- The visible upper body of a waitress-shaped robot, with bust, shoulders and neck. It carries only the head, under 2 kg. 200 a year.
- Datum: underside of the waist, on the mast's axis; y rearward.
- It stands on a steel plate, whose top lies 1 mm below the datum, with 4.5 mm holes at (±66, −38) and (±66, 22).
- It is lowered over a shoulder clamp, 84 mm wide, from y = −16 to 25.
- That clamp's six M6 screws, within x = ±26 and y = 0 to 17, are tightened from above afterwards.
- Head ring: ø66.6 mm at y = 22, entering 19 mm at the neck's top, 304 mm up. Two M4 screws, from left and right, hold it 7 mm below that top.
- Arm spigots: ø23.8 mm, 202 mm up, both sides. A 9 mm plug passes 17 mm below the right one.
- Stop button, 22 mm, at the back, 206 mm up.
- Wiped daily.

The body is wide at the chest and narrow at the neck, and should show no glued seam. Formed halves would need joining and filling, so I rotomould it in one piece, in nylon with a 3 mm wall. The mould is cheap enough for 200 a year. I ask no bosses or threads of so simple a mould, so every interface becomes a routed or drilled hole.

The waist opening is 110 × 96 mm, which lets the 84 mm clamp through with 13 mm on each side. The floor left round it takes four steel rivet nuts, in 6 mm holes, for screws from below. The torso stands on their heads, which are 1 mm thick.

The neck is 72 mm outside and bored to 67 mm for the head ring. It lies 22 mm behind the axis, and a straight key then reaches all six clamp screws through it.

The shoulder holes are 25 mm, loose round the spigots, so the arms' load never reaches the plastic. An 11 mm hole passes the plug. It runs 1 mm into the right shoulder hole, which does no harm, as neither carries a load.

The part in build123d (millimetres):

```python
"""Torso. z is measured from the floor: the waist's underside, the brief's datum, lies at z = 972.2."""

import functools
import math
from bisect import bisect
from itertools import accumulate
from build123d import *

ROTO_WALL = 3
BOND = 0.2
WAIST_Z = 972
NECK_Z = 1276
RIVET_HOLE = 6
TORSO_WAY = (110, 96)
TORSO_SCREWS = [(s * 66, y) for y in (-38, 22) for s in (1, -1)]
NECK_Y, NECK_R, NECK_BORE, NECK_DEPTH = 22, 36, 67, 26
TORSO = [(935, 95, -88, 72, 2.1, 0), (WAIST_Z, 97, -89, 73, 2.2, 0), (1010, 102, -91, 74, 2.7, 0.06), (1050, 110, -96, 78, 3.5, 0.15), (1100, 120, -102, 85, 4.4, 0.19),
         (1138, 127, -106, 89, 5, 0.19), (1156, 129, -104, 90, 5, 0.18), (1172, 130, -93, 90, 4.4, 0.15), (1195, 130, -75, 89, 3.5, 0.09),
         (1211, 126, -61, 86, 2.8, 0.03), (1227, 104, -47, 81, 2.2, 0), (1241, 72, -33, 73, 2, 0), (1251, 47, -21, 64, 2, 0),
         *[(z, NECK_R, NECK_Y - NECK_R, NECK_Y + NECK_R, 2, 0) for z in (1262, 1310)]]
STOP_Z = 1178
BUTTON_HOLE = 22.225
NECK_SCREW_Z = (1269, 1282)  # the head ring's screws: in this neck, and in the head's
SHOULDER = Vector(170, 0, 1174)
ARM_LEAD_D, ARM_LEAD_Z = 11, SHOULDER.Z - 17  # way through the right shoulder for the arm's lead with its connector
BOSS_HOLE = 25


def even(rows, count, sizes=4):
    """Rows at even steps, on curves that pass through the given ones and never overshoot them."""
    steps = [math.dist(a[:sizes], b[:sizes]) for a, b in zip(rows, rows[1:])]
    rates = [[(v - u) / h for u, v in zip(a, b)] for a, b, h in zip(rows, rows[1:], steps)]
    slopes = [rates[0], *([2 * p * q / (p + q) if p * q > 0 else 0 for p, q in zip(a, b)] for a, b in zip(rates, rates[1:])), rates[-1]]
    out = []
    for i in range(count):
        s, k = i * sum(steps) / (count - 1), 0
        while k < len(steps) - 1 and s > steps[k]:
            s, k = s - steps[k], k + 1
        t, h = s / steps[k], steps[k]
        out.append([(1 + 2 * t) * (1 - t) ** 2 * a + t * (1 - t) ** 2 * h * p + t * t * (3 - 2 * t) * b + t * t * (t - 1) * h * q
                    for a, b, p, q in zip(rows[k], rows[k + 1], slopes[k], slopes[k + 1])])
    return out


def spaced(fine, count):
    """count + 1 points at even steps along a fine line of points."""
    run = [0, *accumulate(math.dist(a, b) for a, b in zip(fine, fine[1:]))]
    spots = [(min(bisect(run, s := run[-1] * k / count), len(run) - 1) - 1, s) for k in range(count + 1)]
    return [[a + (b - a) * (s - run[i]) / (run[i + 1] - run[i]) for a, b in zip(fine[i], fine[i + 1])] for i, s in spots]


def ring(z, half, front, back, full, taper, count=36):
    """A level section, from the middle of the back round by the left."""
    fine = []
    for k in range(721):
        c, s = math.cos(k * math.pi / 360), math.sin(k * math.pi / 360)
        n = full if c < 0 else 2 + (full - 2) / 4
        r = (abs(c) ** n + abs(s) ** n) ** (-1 / n)
        fine.append((half * r * s * (1 - taper * (r * c) ** 2 * (c < 0)), (front + back) / 2 + (back - front) / 2 * r * c))
    return [Vector(x, y, z) for x, y in spaced(fine, count)[:-1]]


def inward(grid, wall, closed):
    """The sections moved into the body by a wall; the end sections stay flat."""
    if not wall:
        return grid
    last, n, out = len(grid) - 1, len(grid[0]), []
    for i, row in enumerate(grid):
        middle, moved = sum(row, Vector()) / n, []
        for j, p in enumerate(row):
            across = row[(j + 1) % n] - row[j - 1] if closed else row[min(j + 1, n - 1)] - row[max(j - 1, 0)]
            normal = across.cross(grid[min(i + 1, last)][j] - grid[max(i - 1, 0)][j]).normalized()
            moved.append(p + normal * math.copysign(1, normal.dot(middle - p)) * wall)
        if i in (0, last):
            axis = (row[n // 3] - row[0]).cross(row[2 * n // 3] - row[0]).normalized()
            level = sum(p.dot(axis) for p in moved) / n
            moved = [p + axis * (level - p.dot(axis)) for p in moved]
        out.append(moved)
    return out


def whole_body(grid, wall=0):
    """A smooth solid through closed sections."""
    return Solid.make_loft([Wire([Edge.make_spline(r, periodic=True, parameters=list(range(len(r) + 1)))]) for r in inward(grid, wall, True)])


@functools.cache
def torso_skin(wall=0):
    """The torso's outside, or the room inside a wall."""
    ends = max(wall, 0)
    return whole_body([ring(*r) for r in even(TORSO, 52)], wall) & slab(z=(WAIST_Z + BOND + ends, NECK_Z - ends))


def hand(v, side):
    """A point or direction of the left side (1), or its mirror image on the right (-1)."""
    return Vector(side * v.X, v.Y, v.Z)


def seat(skin, start, way):
    """The plane that touches a skin where a ray from outside meets it; z points out, x lies level."""
    point, normal = min(skin.find_intersection_points(Axis(start, way)), key=lambda hit: (hit[0] - Vector(start)).length)
    normal *= -math.copysign(1, normal.dot(Vector(way)))
    return Plane(point, x_dir=Vector(0, 0, 1).cross(normal), z_dir=normal)


@functools.cache
def stop_seat():
    return seat(torso_skin(), (0.01, 400, STOP_Z), (0, -1, 0))


def neck_screws(z):
    return [Plane((s * (NECK_R + 0.05), NECK_Y, z), z_dir=(s, 0, 0)).location for s in (1, -1)]


def rounded(corners):
    """A flat outline through corners (x, y, radius)."""
    with BuildSketch(mode=Mode.PRIVATE) as outline:
        with BuildLine():
            Polyline(*[c[:2] for c in corners], close=True)
        make_face()
        for x, y, r in corners:
            if r:
                fillet(outline.vertices().sort_by_distance((x, y, 0))[0], r)
    face = outline.face()
    return face if face.normal_at().Z > 0 else -face


def prism(outline, start, end, plane=Plane.XZ):
    """An outline drawn on a plane, from start to end along its normal (on XZ: toward the front)."""
    return Solid.extrude(plane.offset(start) * outline, plane.z_dir * (end - start))


def slab(x=(-500, 500), y=(-500, 500), z=(-100, 1600)):
    return Solid.make_box(x[1] - x[0], y[1] - y[0], z[1] - z[0], Plane((x[0], y[0], z[0])))


def bores(places, d, depth=12, above=6):
    return [place * Solid.make_cylinder(d / 2, depth + above, Plane.XY.offset(-depth)) for place in places]


def grid(pitch, centre=(0, 0)):
    return [(centre[0] + s * pitch[0] / 2, centre[1] + t * pitch[1] / 2) for s in (1, -1) for t in (1, -1)]


def waist_way():
    return oblong(TORSO_WAY, 40, (0, 2))


def rivet_nuts():
    return [Pos(x, y, WAIST_Z + BOND) * Rot(180, 0, 0) for x, y in TORSO_SCREWS]


def arm_lead_way(x):
    return Plane((-x, SHOULDER.Y, ARM_LEAD_Z), z_dir=(-1, 0, 0)).location


def oblong(size, r, centre=(0, 0)):
    return rounded([(*grid(size, centre)[k], r) for k in (0, 1, 3, 2)])


with BuildPart() as torso:
    add(torso_skin())
    add(torso_skin(ROTO_WALL), mode=Mode.SUBTRACT)
    add(prism(waist_way(), WAIST_Z - 1, WAIST_Z + 6, Plane.XY), mode=Mode.SUBTRACT)
    add(bores(rivet_nuts(), RIVET_HOLE, ROTO_WALL + 1), mode=Mode.SUBTRACT)
    add(bores([Pos(0, NECK_Y, NECK_Z)], NECK_BORE, NECK_DEPTH), mode=Mode.SUBTRACT)
    add(bores([Plane(hand(SHOULDER, s), z_dir=(s, 0, 0)).location for s in (1, -1)], BOSS_HOLE, 55), mode=Mode.SUBTRACT)
    add(bores([arm_lead_way(SHOULDER.X)], ARM_LEAD_D, 55), mode=Mode.SUBTRACT)
    add(bores([stop_seat().location], BUTTON_HOLE), mode=Mode.SUBTRACT)
    add(bores(neck_screws(NECK_SCREW_Z[0]), 4.5, 6), mode=Mode.SUBTRACT)

result = torso.part
```
